Below each motor of a drone hangs a speed controller that needs a housing. Datum: motor axis, at the height of the arm's axis; x points outward along the arm.

- Above, at z = 20: a motor plate 100 mm across. Below, at z = -31: a floor of the same size that carries the controller, 75 g in all. Both have 3.4 mm holes at radius 38.5 about the point x = 6, at ±40° and ±115°, for 2.9 mm tapping screws that reach 6.5 mm in from above and 8.5 mm from below.
- The arm, 30 mm across, comes in from -x. The housing goes on from below after the arm is fitted.
- Inside stands an arm clamp: x = -26 to -18, 47 wide, z = ±20.
- One pod in four carries an antenna holder on its outer side: two 2.9 mm tapping screws at y = ±13, z = 3, with a 1.8 mm cable between them. All pods take the same part.
- Outdoors; 320 a year.

Little force acts here, so a thin nylon shell does. Powder printing in PA12 gives screw bosses on the inside and an opening in the side without any tool.

The cover is a round wall, 86 mm across and 1.3 mm thick, centred 6 mm outward like its screws. That wall stays under the 100 mm plate and clears the clamp's corners by 2 mm. The arm's opening is a slot 31 mm wide with a round bottom, open at the top, so the cover slides up round a fitted arm with 0.5 mm of play each side.

Bosses 7.6 mm across stand only at the ends, 9 mm high at the top and 11 at the bottom; that holds the screws, and the wall between stays plain. The outer side has a flat seat 34 x 16 mm, with two 12 mm deep pilot holes and a 5 mm cable hole. Every cover has it, so one spare fits any arm.

The model, in FreeCAD:

```python
"""Pod cover."""

import math
import FreeCAD as App
import Part
from FreeCAD import Vector

PILOT = {2.9: 2.3}  # for tapping screws in nylon
ARM_D = 30
POD_STATIONS = (22, 50)
CLAMP_H = 20
COVER_R, COVER_SHIFT, COVER_WALL, COVER_BOTTOM = 43, 6, 1.3, -31
COVER_BOSS_R, COVER_BOSS_ANGLES = 38.5, (40, 115, -115, -40)
BRACKET_Z = 3
BRACKET_SCREWS = 26
ALONG_X = Vector(1, 0, 0)


def cylinders(points, d, length, axis=Vector(0, 0, 1)):
    return [Part.makeCylinder(d / 2, length, p, axis) for p in points]


def cover_bosses(z):
    return [Vector(COVER_SHIFT + COVER_BOSS_R * math.cos(math.radians(a)),
                   COVER_BOSS_R * math.sin(math.radians(a)), z) for a in COVER_BOSS_ANGLES]


centre, front = Vector(COVER_SHIFT, 0, COVER_BOTTOM), COVER_SHIFT + COVER_R
height = CLAMP_H - COVER_BOTTOM
screws = [Vector(front - 12, y, BRACKET_Z) for y in (-BRACKET_SCREWS / 2, BRACKET_SCREWS / 2)]

cover = Part.makeCylinder(COVER_R, height, centre)
seat = Part.makeBox(6, BRACKET_SCREWS + 8, 16,
                    Vector(front - 6, -BRACKET_SCREWS / 2 - 4, BRACKET_Z - 8))  # seat of an antenna bracket
cover = cover.fuse(seat)
cover = cover.cut(Part.makeCylinder(COVER_R - COVER_WALL, height, centre))
cover = cover.fuse(cylinders(screws, 7, 12, ALONG_X))
cover = cover.cut(cylinders(screws, PILOT[2.9], 12, ALONG_X))
cover = cover.cut(Part.makeCylinder(5 / 2, 10, Vector(front - 10, 0, BRACKET_Z), ALONG_X))
for a, b in ((COVER_BOTTOM, COVER_BOTTOM + 11), (CLAMP_H - 9, CLAMP_H)):
    cover = cover.fuse(cylinders(cover_bosses(a), 7.6, b - a))
    cover = cover.cut(cylinders(cover_bosses(a), PILOT[2.9], b - a))

# the arm comes in here
x, r = -POD_STATIONS[0], (ARM_D + 1) / 2
arc = Part.Arc(Vector(x, -r, 0), Vector(x, 0, -r), Vector(x, r, 0)).toShape()
sides = Part.makePolygon([Vector(x, r, 0), Vector(x, r, 2 * ARM_D), Vector(x, -r, 2 * ARM_D), Vector(x, -r, 0)])
slot = Part.Face(Part.Wire([arc] + sides.Edges)).extrude(Vector(-25, 0, 0))
cover = cover.cut(slot)

result = cover.removeSplitter()
Part.show(result)
```
